This panel covers the front of a tracked mower, above the engine's cylinder, and 1,000 are needed a year. Measured from the ground under the middle wheels, it fits between side walls with inner faces at 297 mm each side and follows their edge: level at 585 mm high from 36 mm behind the datum, through a 500 mm radius into a 24-degree fall, then down a vertical nose 460 mm ahead to 285 mm, just above the walls' lower corner; eight bolting angles and a stiffener 5 mm behind the datum, which takes a 250 N lean, attach beneath it. Two lamps sit on the nose 172 mm either side of centre and 377 mm up, each with two M4 screws 106 mm apart and a lead, while the engine needs at least 80 cm² of opening for hot air and the panel lives in rain.

One sheet of 1.5 mm DC01 can make top, slope and nose, because the shape curves in one direction only. It is laser-cut flat with all its openings, rolled to the 500 mm radius and then folded, so no die is needed.

The width is 590 mm, which leaves 2 mm at each wall for the heads of the fastening nuts and some play. A 14 mm lip stiffens the rear edge, and a 32 mm lip turns in under the nose.

Twelve vents lie where the top curves down to the slope: four chevrons down the middle between two rows of four slanted slots. Together they open about 96 cm². Each lamp gets a 13 mm lead hole between its screw holes, and four 6 mm holes take cable ties for the lead.

The part in CadQuery (millimetres):

```python
"""Hood."""

import math
import cadquery as cq

SIDES = (-1, 1)  # left, right
BODY_Y, WALL_T, TOP_Z = 300, 3, 585  # outer face and top edge of the side walls
INNER_Y = BODY_Y - WALL_T
NOSE_X, NOSE_LOW_Z = -460, 277
HOOD_KNEE_X, HOOD_R, HOOD_FALL, HOOD_END_X, HOOD_T, HOOD_LIP, NOSE_LIP = -230, 500, 24, 36, 1.5, 14, 32
NOSE_TOP_Z = TOP_Z - (HOOD_KNEE_X - NOSE_X) * math.tan(math.radians(HOOD_FALL))
TIE_HOLE_D = 6
RIVET_NUT_HEAD = 1.5
SKIN_PLAY = 0.5  # each side, between the rivet nuts' heads and the wall, so that the coated hood drops in
SKIN_Y = INNER_Y - RIVET_NUT_HEAD - SKIN_PLAY
VENT_RUN, VENT_PITCH, VENT_COUNT, VENT_Y = 71, 50, 4, 107
VENT_SLOT = ((-24, 10.5), (-5, -10.5), (24, -10.5), (5, 10.5))
VENT_CHEVRON = ((-19, 30), (2, 0), (-19, -30), (-2, -30), (19, 0), (-2, 30))
VENT_ARROW = ((-28, 25), (-6, 0), (-28, -25), (6, -25), (27, 0), (6, 25))
HOOD_TIE_HOLES = ((-94, 262), (82, 262), (318, 262), (318, 0))  # run, y
LAMP_Y = 172
LAMP_Z = 377
LAMP_SCREWS = 106
CLEAR = {3: 3.4, 4: 4.5, 6: 6.6, 8: 9, 10: 11, 16: 17}  # clearance holes


def outline(points, radii, plane="XY"):
    """A polygon with rounded corners: one radius for each, the first corner sharp."""
    corners = [cq.Vector(*p) for p in points]
    sketch = cq.Workplane(plane).moveTo(*points[0])
    for before, corner, after, radius in zip(corners, corners[1:], corners[2:] + corners[:1], radii[1:]):
        way_in, way_out = (corner - before).normalized(), (after - corner).normalized()
        reach = radius * math.tan(way_in.getAngle(way_out) / 2)
        start, end = corner - way_in * reach, corner + way_out * reach
        sketch = sketch.lineTo(start.x, start.y)
        if radius:
            sketch = sketch.tangentArcPoint((end.x, end.y), relative=False)
    return sketch.close()


def folded(points, thickness, plane, radii):
    """The section of a folded sheet whose metal lies left of the points, with all folds to the left. The radii are inside."""
    face = [cq.Vector(*p) for p in points]
    ways = [(b - a).normalized() for a, b in zip(face, face[1:])]
    lefts = [cq.Vector(-w.y, w.x) for w in (ways[0], *ways, ways[-1])]
    back = [p + (a + b) * (thickness / (1 + a.dot(b))) for p, a, b in zip(face, lefts, lefts[1:])]
    face_radii = [0, *(r + thickness for r in radii), 0]
    back_radii = [0, *radii, 0]
    return outline([(p.x, p.y) for p in face + back[::-1]], face_radii + back_radii[::-1], plane)


def hood_plane(run):
    """The hood's outer face, run forward of where it starts to curve: x to the rear, z out of the metal."""
    start = HOOD_KNEE_X + HOOD_R * math.tan(math.radians(HOOD_FALL / 2))
    fall = min(max(run / HOOD_R, 0), math.radians(HOOD_FALL))
    rear = cq.Vector(math.cos(fall), 0, math.sin(fall))
    up = cq.Vector(-math.sin(fall), 0, math.cos(fall))
    origin = cq.Vector(start, 0, TOP_Z - HOOD_R) + up * HOOD_R - rear * (run - fall * HOOD_R)
    return cq.Plane(origin=origin, xDir=rear, normal=up)


section = [
    (HOOD_END_X, TOP_Z - HOOD_LIP),
    (HOOD_END_X, TOP_Z),
    (HOOD_KNEE_X, TOP_Z),
    (NOSE_X, NOSE_TOP_Z),
    (NOSE_X, NOSE_LOW_Z + 8),
    (NOSE_X + NOSE_LIP, NOSE_LOW_Z + 8),
]
hood = folded(section, HOOD_T, "XZ", (HOOD_T, HOOD_R - HOOD_T, HOOD_T, HOOD_T)).extrude(SKIN_Y, both=True)

for row in range(VENT_COUNT):
    vents = (
        cq.Workplane(hood_plane(VENT_RUN + row * VENT_PITCH))
        .polyline([(x, VENT_Y + y) for x, y in VENT_SLOT]).close()
        .polyline([(x, -VENT_Y - y) for x, y in VENT_SLOT]).close()
        .polyline(VENT_ARROW if row == VENT_COUNT - 1 else VENT_CHEVRON).close()
        .extrude(5, both=True)
    )
    hood = hood.cut(vents)

for run, y in HOOD_TIE_HOLES:
    hood = hood.cut(cq.Workplane(hood_plane(run)).center(0, y).circle(TIE_HOLE_D / 2).extrude(5, both=True))

lamp_holes = (
    cq.Workplane("YZ", origin=(NOSE_X, 0, 0))
    .pushPoints([(side * LAMP_Y, LAMP_Z) for side in SIDES])
    .circle(6.5)  # for the lamp's leads
    .pushPoints([(side * LAMP_Y + end * LAMP_SCREWS / 2, LAMP_Z) for side in SIDES for end in (-1, 1)])
    .circle(CLEAR[4] / 2)
    .extrude(HOOD_T)
)
hood = hood.cut(lamp_holes)

result = hood
```
